- Backs the eight contact springs of a breaker pole and stops its fingers when the contacts open.
- Datum: the fingers' spindle axis and the middle of the row.
- The finger tails come to rest against its front face, 15 mm behind the axis, between 34 and 40 mm above it.
- The springs, 8 mm outside at 9 mm pitch, stand 21 mm behind the axis and press up against it 34 mm above. Each has a 4 mm steel guide pin that this part holds.
- Two 3 mm side plates, inner faces 37.5 mm each side, carry it. They can have openings of any shape.
- It goes in sideways after the plates are welded and plated, and must then stay without further welding.
- Load: 1.0 kN upward from all springs.
- 1,500 a year.

This is a short beam that has to lock itself in place. I saw it from 12 x 10 mm steel and mill it. It is 81 mm long, flush with the outsides of the plates.

Over the last 3.3 mm at each end the top is cut down by 1.5 mm. The bar slides through the plates' openings at full height; the springs then lift it, and the shoulders stand between the plates with 0.3 mm of play at each side. The load that could bend it is also what holds it.

Eight 4 mm holes at 9 mm pitch take the guide pins as a press fit. With half the load on each plate the moment in the middle is about 11 N m. Across a hole, 8 mm of width remains, a modulus of 133 mm³, so the stress is 82 MPa.

The model, in build123d:

```python
"""Spring bar. Slid through the side plates' openings; the springs then lift it, and its rebates lock it between the plates.

The origin is the bar's middle, 21 mm behind the spindle axis and 39 mm above it; y points back and z up.
"""

from build123d import *

END_PLAY = 0.3
PLATE_T = 3
CAGE_X = 37.5
SPRING_BAR_W = 12
SPRING_BAR_T = 10
REBATE = 1.5
FINGERS = 8
FINGER_PITCH = 9
GUIDE_D = 4
SPRING_BAR_L, REBATE_X = 2 * (CAGE_X + PLATE_T), CAGE_X - END_PLAY

with BuildPart() as part:
    Box(2 * REBATE_X, SPRING_BAR_W, SPRING_BAR_T)
    with Locations((0, 0, -REBATE / 2)):
        Box(SPRING_BAR_L, SPRING_BAR_W, SPRING_BAR_T - REBATE)
    with GridLocations(FINGER_PITCH, 0, FINGERS, 1):
        Hole(GUIDE_D / 2)

result = part.part
```
